- Carries a piston's force to three crank tips in a gripper. Datum: lower end, z = 0, piston down; it rises 7.5 mm.
- Piston: plastic hub, 12 mm bore, 10 mm thick, with a recess 24.5 mm wide and 3 mm deep above it. The bore's top 2.1 mm is widened to 14.3 mm for a 12 × 1.5 mm O-ring, which seals on the rod. An M8 × 16 screw with a 4 mm washer clamps it from below and must not let it work loose.
- Cover: 16 mm guide bore from z = 20.5 to 34.5, with a rubber lip seal, slid on from the top.
- Crank tips: three, 120° apart, 5 mm round, centred at z = 37.7 and radius 6.0 to 6.5. Their noses reach in to radius 4.7.
- Load: 1,571 N up, 1,410 N down, at worst all on one tip.
- Above, a 17 mm wide recess ends at z = 52.4. The gripper's three jaws cross it with their undersides at z = 51.5; their inner ends draw back from radius 2 to 8 mm as the piston rises.
- Greased, 5 to 60 °C; 3,000 a year.

The seal and the crank tips both need a hard, smooth surface that does not rust. Stainless steel 420 is turned, hardened on the seal track and groove, then ground to 15.93 mm.

One ring groove, 5.04 mm wide, serves all three tips, so the rod may stand at any angle. Its neck is 8.5 mm thick and clears the noses by about 0.5 mm. The neck is loaded when the rod pulls down. With everything on one tip it sees 1,410 × 6.5 / 60.3 = 152 MPa in bending and 25 MPa in tension. At the 1.2 mm root radii I estimate a peak of 480 MPa, to be tested.

The stem is 9.96 mm long, 0.04 mm less than the hub, so the collar and washer grip the plastic first and then seat metal to metal. The M8 thread takes the screw's 12 mm with room to spare. Tapers at the top end and at the groove's lower edge let the seal ride on without being cut.

The part in build123d (millimetres):

```python
"""Piston rod."""

import math
from build123d import *

piston_stroke = 7.5
edge = 0.3
lead_in = 0.5
seal_ramp, seal_ramp_l = 0.6, 2  # 17 degrees where the lip seal rides onto the rod
drill_point = 140
pitch = {4: 0.7, 5: 0.8, 6: 1, 8: 1.25}  # ISO metric coarse
floor_z = 14
pivot_z = 61
rod_tip_d = 5
lever_play = 0.04
piston_recess_depth = 5.5
piston_hub_h = 10
stem_bore_d = 12
hub_squeeze = 0.04  # collar and washer preload the hub before the washer seats on the stem; 8 bar puts 6.4 MPa on it
piston_screw_d = 8
rod_d, rod_neck_d, rod_head_h, rod_root_r, neck_root_r = 16, 8.5, 4, 0.5, 1.2
collar_d, collar_h = 24, 2.5
rod_z = floor_z + piston_recess_depth + hub_squeeze
stem_d, stem_l = stem_bore_d - 0.05, piston_hub_h - hub_squeeze
rod_groove_w = rod_tip_d + lever_play
rod_groove_z = pivot_z - piston_stroke / 2 - rod_groove_w / 2 - rod_z
rod_l = rod_groove_z + rod_groove_w + rod_head_h
rod_thread_l, rod_hole_depth = 14.5, 18
rod_play = 0.07


def turned(*points):
    """A solid of revolution about z, from (radius, z) corners."""
    with BuildPart() as solid:
        with BuildSketch(Plane.XZ) as half:
            Polygon(*points, align=None)
        revolve(half.sketch, Axis.Z)
    return solid.part


def point_l(d, point=drill_point):
    return d / 2 / math.tan(math.radians(point / 2))


def blind_hole(d, length, drill_d, depth):
    """The room of a tapped or reamed hole along +z, with its pilot and the drill's point."""
    return turned((0, 0), (d / 2, 0), (d / 2, length), (drill_d / 2, length), (drill_d / 2, depth), (0, depth + point_l(drill_d)))


def tapped_hole(d, length, depth):
    return blind_hole(d, length, d - pitch[d], depth)


r, stem, neck, collar = (rod_d - rod_play) / 2, stem_d / 2, rod_neck_d / 2, collar_d / 2
low, high, shoulder = rod_groove_z, rod_groove_z + rod_groove_w, stem_l + collar_h
with BuildPart() as rod:
    with BuildSketch(Plane.XZ) as half:
        Polygon((0, 0), (stem - lead_in, 0), (stem, 2 * lead_in), (stem, stem_l),
                (collar - edge, stem_l), (collar, stem_l + edge), (collar, shoulder - edge), (collar - edge, shoulder), (r, shoulder),
                (r, low - seal_ramp_l), (r - seal_ramp, low), (neck, low), (neck, high), (r - edge, high), (r, high + edge),
                (r, rod_l - seal_ramp_l), (r - seal_ramp, rod_l), (0, rod_l), align=None)
        fillet([half.vertices().sort_by_distance(root)[0] for root in ((stem, stem_l), (r, shoulder))], rod_root_r)
        fillet([half.vertices().sort_by_distance(root)[0] for root in ((neck, low), (neck, high))], neck_root_r)
    revolve(axis=Axis.Z)
    add(tapped_hole(piston_screw_d, rod_thread_l, rod_hole_depth), mode=Mode.SUBTRACT)

result = rod.part
```
